The rear axle of a small field machine rolls about a central fore-and-aft pivot, so that both wheels stay on the ground. Something must end that roll before the axle reaches the frame.

- Measure from the pivot axis. The axle beam is 50 mm wide fore and aft, and its flat top lies 30 mm above the axis. A steel frame member, 60 mm wide, has its flat underside 91 mm above the axis.
- One stop on each side, centred 320 mm from the pivot, fixed to the member.
- The axle must be free to roll 2.5° each way and then stop.
- Worst load: one wheel, 600 mm out, carries the whole 5.4 kN of the rear axle. That puts about 10 kN on a stop.
- Mud, water and stones.
- 600 a year.

This is a short strut in compression, so a sawn length of 30 x 30 x 2 mm square tube in S235 does it, welded to the member and powder coated with the frame.

The length follows from the roll. At 2.5° the beam's top rises highest under the stop's outer edge, 335 mm from the pivot: 335 × tan 2.5° + 30 / cos 2.5° = 44.7 mm above the axis. From there to the member at 91 mm leaves 46.3 mm. With the axle level, the gap is 14.7 mm.

Both ends are cut square, so the tilted beam first meets the outer wall alone. With its rounded corners that wall has about 54 mm², and 10 kN gives 185 MPa, below the steel's 235. A bevelled end would spread the load, but would need a second saw setting and a right way round. The 30 mm tube leaves 15 mm of the member on each side for the weld.

CAD program (CadQuery, mm):

```python
"""Axle stop. z points up from the height of the pivot axis; x = y = 0 is the middle of the tube, 320 mm out from the pivot."""

import math
import cadquery as cq


def cos(degrees):
    return math.cos(math.radians(degrees))


def tan(degrees):
    return math.tan(math.radians(degrees))


FLOOR = 720
DECK_T = 4
RAIL = (40, 80, 3)
RAIL_TOP = FLOOR - DECK_T
RAIL_LOW = RAIL_TOP - RAIL[1]
AXLE_Z = 545
SPOKE = (30, 30, 2)
AXLE_BEAM = (50, 60, 4)
AXLE_ROLL = 2.5
AXLE_STOP_Y = 320


def box_tube(size, z0, z1):
    """Rectangular hollow section (width, height, wall) along z."""
    w, h, wall = size
    plane = cq.Workplane("XY", origin=(0, 0, z0))
    outside = plane.rect(w, h).extrude(z1 - z0).edges("|Z").fillet(2 * wall)
    inside = plane.rect(w - 2 * wall, h - 2 * wall).extrude(z1 - z0).edges("|Z").fillet(wall)
    return outside.cut(inside)


def make_axle_stop():
    low = (AXLE_STOP_Y + SPOKE[0] / 2) * tan(AXLE_ROLL) + AXLE_BEAM[1] / 2 / cos(AXLE_ROLL)
    return box_tube(SPOKE, low, RAIL_LOW - AXLE_Z)


result = make_axle_stop()
```
